- Front of a ring light: spreads the light of LED boards evenly and closes the lamp.
- Datum: ring centre on the seam plane; z forward, neck toward -y.
- Rear shell: rim 300 mm outside, 232 inside. Its locating seats are at radius 149 and 117, 2.9 mm deep, interrupted near the neck.
- Nine ledges in the shell, 8 mm wide, catch faces at z = -8: five with edges at radius 147.1, every 60° from the neck, and four at 120.5, every 72°.
- Flat bridge from y = -104 down to the ring; neck 35 mm wide, ending at y = -159. Threaded bosses 14.4 mm across run 10 mm inward from both ends, axis at z = -1.2.
- Screws, 2.2 mm, reach z = 4.7 at x = ±11.5, y = -153.5 and -110.
- LED boards: face at z = -5, radius 122 to 144.
- At most 18 mm of depth in front of the seam. Warm in use; 100,000 a year.

Opal polycarbonate scatters the light and is tough enough for sprung hooks. It is injection moulded in a polished tool.

The dome is a half ellipse, 34 mm wide and 15 mm high. Its inside stands 18 mm in front of the boards, which gives the light room to mix. The wall is 1.8 mm at the crown and 2.4 mm at the rims, where the hooks and lips stand.

Lips 1 mm thick and 2.5 mm deep enter the shell's seats with 0.4 mm of play, since the two halves may shrink differently over 300 mm. Nine hooks catch the ledges. Their barbs slope at 20°, so they draw the seam shut. All barbs point outward, so side cores can leave. The inner hooks are forked, which keeps their roots thin.

Bridge and neck are flat, 8 mm high, and hollowed round the threaded bosses with about 1.7 mm left above them. Four 4.8 mm posts take the screws where the stand and accessories pull.

The part in FreeCAD (millimetres):

```python
"""Diffuser."""

from math import radians, tan

import FreeCAD as App
import Part
from FreeCAD import Vector

DRAFT = 1
RING_D, RING_BORE, DOME_H = 300, 232, 15
RING_R, BAND = (RING_D + RING_BORE) / 4, (RING_D - RING_BORE) / 2
DOME_WALL, RIM_WALL = 1.8, 2.4
BRIDGE_Y, BRIDGE_W, FLAT_H = -104, 120, 8
NECK_Y, NECK_W = -159, 35
SOCKET_D, SOCKET_L, SOCKET_BACK = 14.4, 10, 1.2  # bosses round the inserts, behind the seam
SCREW_X = 11.5
NECK_SCREW_Y = -153.5
BRIDGE_SCREW_Y = -110
SCREWS = [
    App.Placement(Vector(x, y, 0), App.Rotation())
    for y in (NECK_SCREW_Y, BRIDGE_SCREW_Y)
    for x in (-SCREW_X, SCREW_X)
]
LIP_AT = 15.6
LIP_H = 2.5
LIP_LEAD = 0.4
CATCH_W = 8
CATCH_Z = 8
CATCH_BARB = 0.7
PRONG_GAP = 3.6
CATCH_FREE, CATCH_SLOPE, CATCH_PULL = 0.25, 20, 0.05  # the barb stays sprung against its ledge
OUTER_LEDGE_R, INNER_LEDGE_R, OUTER_ANGLES, INNER_ANGLES = 147.1, 120.5, range(60, 360, 60), range(72, 360, 72)
RIMS = ((1, 16), (-1, 32))  # outer and inner rim, degrees without a lip each side of the neck

ORIGIN, Z_AXIS = Vector(0, 0, 0), Vector(0, 0, 1)


def copies(shape, places):
    """The same shape at every place."""
    return [shape.transformed(place.toMatrix()) for place in places]


def post(d, z0, z1):
    """A drafted pin or hole, full size at z0 and narrower at z1."""
    small = d / 2 - abs(z1 - z0) * tan(radians(DRAFT))
    bottom, top = (d / 2, small) if z1 > z0 else (small, d / 2)
    return Part.makeCone(bottom, top, abs(z1 - z0), Vector(0, 0, min(z0, z1)))


def outline(length, width, y, z, r):
    """A rectangle centred on x = 0, with corners of radius r."""
    dx, dy = length / 2 - r, width / 2 - r
    corners = [Vector(sx * dx, y + sy * dy, z) for sx, sy in ((1, 1), (-1, 1), (-1, -1), (1, -1))]
    if not r:
        return Part.makePolygon(corners + corners[:1])
    arcs = [
        Part.Arc(Part.Circle(corner, Z_AXIS, r), radians(90 * i), radians(90 * (i + 1)))
        for i, corner in enumerate(corners)
    ]
    edges = []
    for arc, following in zip(arcs, arcs[1:] + arcs[:1]):
        edges += [arc.toShape(), Part.makeLine(arc.EndPoint, following.StartPoint)]
    return Part.Wire(edges)


def block(length, width, z0, z1, y=0, r=0):
    """Drafted rectangular ribs or pockets."""
    inset = (z1 - z0) * tan(radians(DRAFT))
    bottom = outline(length, width, y, z0, r)
    top = outline(length - 2 * inset, width - 2 * inset, y, z1, r - inset if r else 0)
    return Part.makeLoft([bottom, top], True, True)


def ring_sweep(wire, free=0):
    """An XZ section swept round the ring's axis, leaving so many degrees free each side of the neck."""
    section = Part.Face(wire).rotated(ORIGIN, Z_AXIS, free - 90)
    return section.revolve(ORIGIN, Z_AXIS, 360 - 2 * free)


def dome(width, height):
    """A solid ring with a half-elliptical section."""
    start, end = Vector(RING_R + width / 2, 0, 0), Vector(RING_R - width / 2, 0, 0)
    ellipse = Part.Ellipse(start, Vector(RING_R, 0, height), Vector(RING_R, 0, 0))
    arc = Part.ArcOfEllipse(ellipse, 0, radians(180))
    return ring_sweep(Part.Wire([arc.toShape(), Part.makeLine(end, start)]))


def rim_lip(side, free):
    """The lip that locates a rim, with a lead-in."""
    face, back = RING_R + side * LIP_AT, RING_R + side * (BAND / 2 - RIM_WALL)
    points = [(back, 0), (face, 0), (face, 2 * LIP_LEAD - LIP_H), (face - side * LIP_LEAD, -LIP_H), (back, -LIP_H)]
    return ring_sweep(Part.makePolygon([Vector(x, 0, z) for x, z in points + points[:1]]), free)


def soften(flat):
    """Round the top edges of a flat."""
    return flat.makeFillet(1.5, [edge for edge in flat.Edges if edge.CenterOfMass.z > FLAT_H - 0.01])


def ring_half(outside, inside, wall):
    """What diffuser and rear shell share: the hollow ring with its bridge and neck."""
    flats = [
        soften(block(BRIDGE_W, 20, 0, FLAT_H, BRIDGE_Y - 10)),
        soften(block(NECK_W, 22, 0, FLAT_H, NECK_Y + 11, r=2.5)),
    ]
    return (
        outside.fuse(flats)
        .cut(inside)
        .cut(block(BRIDGE_W, 20, 0, FLAT_H - wall, BRIDGE_Y - wall - 10))
    )


def catch_slab(points):
    """A YZ profile as wide as a catch."""
    profile = Part.makePolygon([Vector(-CATCH_W / 2, y, z) for y, z in points + points[:1]])
    return Part.Face(profile).extrude(Vector(CATCH_W, 0, 0))


def hook(root):
    """A sprung hook, whose sloping barb draws the seam shut, on a root in the dome's wall."""
    slope, face, tip = tan(radians(CATCH_SLOPE)), -CATCH_FREE, -CATCH_Z - 2.2
    heel, barb = (CATCH_PULL - CATCH_Z - reach * slope for reach in (face, CATCH_BARB))
    spring = catch_slab([(face - 1.15, 0), (face - 1, tip), (face - 0.2, tip), (CATCH_BARB, barb - 0.3),
                         (CATCH_BARB, barb), (face, heel), (face, 0)])
    return spring.fuse(catch_slab(root)).removeSplitter()


def turned(angle):
    """A turn about the ring's axis."""
    return App.Placement(ORIGIN, App.Rotation(Z_AXIS, angle))


OUTER_CATCHES = [
    turned(180 + angle) * App.Placement(Vector(0, OUTER_LEDGE_R, 0), App.Rotation()) for angle in OUTER_ANGLES
]
INNER_CATCHES = [
    turned(180 + angle) * App.Placement(Vector(0, INNER_LEDGE_R, 0), App.Rotation()) for angle in INNER_ANGLES
]
CATCHES = OUTER_CATCHES + INNER_CATCHES  # every barb points outward, so its side core can leave along the nearest axis
CATCH_LANES = [
    App.Placement(place.Base, App.Rotation(Z_AXIS, 90 * round((180 + angle) / 90)))
    for place, angle in zip(CATCHES, [*OUTER_ANGLES, *INNER_ANGLES])
]

outside = dome(BAND, DOME_H)
inside = dome(BAND - 2 * RIM_WALL, DOME_H - DOME_WALL)

# the inner hooks are forked, which keeps their roots thin
prong = hook([(-2.6, 0), (0.8, 0), (0.9, 8.5), (-1.5, 7.5)]).cut(block(PRONG_GAP, CATCH_W, -CATCH_Z - 3, 9))
outer_hook = hook([(-1.4, 0), (1, 0), (0.1, 7.5), (-1.5, 7.5)])

diffuser = ring_half(outside, inside, DOME_WALL)
diffuser = diffuser.cut(
    block(NECK_W - 2 * DOME_WALL, 20, 0, FLAT_H - DOME_WALL, NECK_Y + DOME_WALL + 10, r=1)
)
for y in (NECK_Y + SOCKET_L / 2, BRIDGE_Y - SOCKET_L / 2):
    diffuser = diffuser.cut(
        Part.makeCylinder(
            SOCKET_D / 2 + 0.25,
            SOCKET_L + 1,
            Vector(0, y - (SOCKET_L + 1) / 2, -SOCKET_BACK),
            Vector(0, 1, 0),
        )
    )
for side, free in RIMS:
    diffuser = diffuser.fuse(rim_lip(side, free))

# gaps in the lips for the hooks' side cores
gap = Part.makeBox(CATCH_W + 6, 50, LIP_H, Vector(-(CATCH_W + 6) / 2, 15 - 50 / 2, -LIP_H))
diffuser = (
    diffuser.cut(copies(gap, CATCH_LANES))
    .fuse(copies(outer_hook, OUTER_CATCHES))
    .fuse(copies(prong, INNER_CATCHES))
    .fuse(copies(post(4.8, FLAT_H - 1, 0), SCREWS))
    .cut(copies(post(1.9, 0, 5.5), SCREWS))
)

result = diffuser.removeSplitter()
Part.show(result)
```
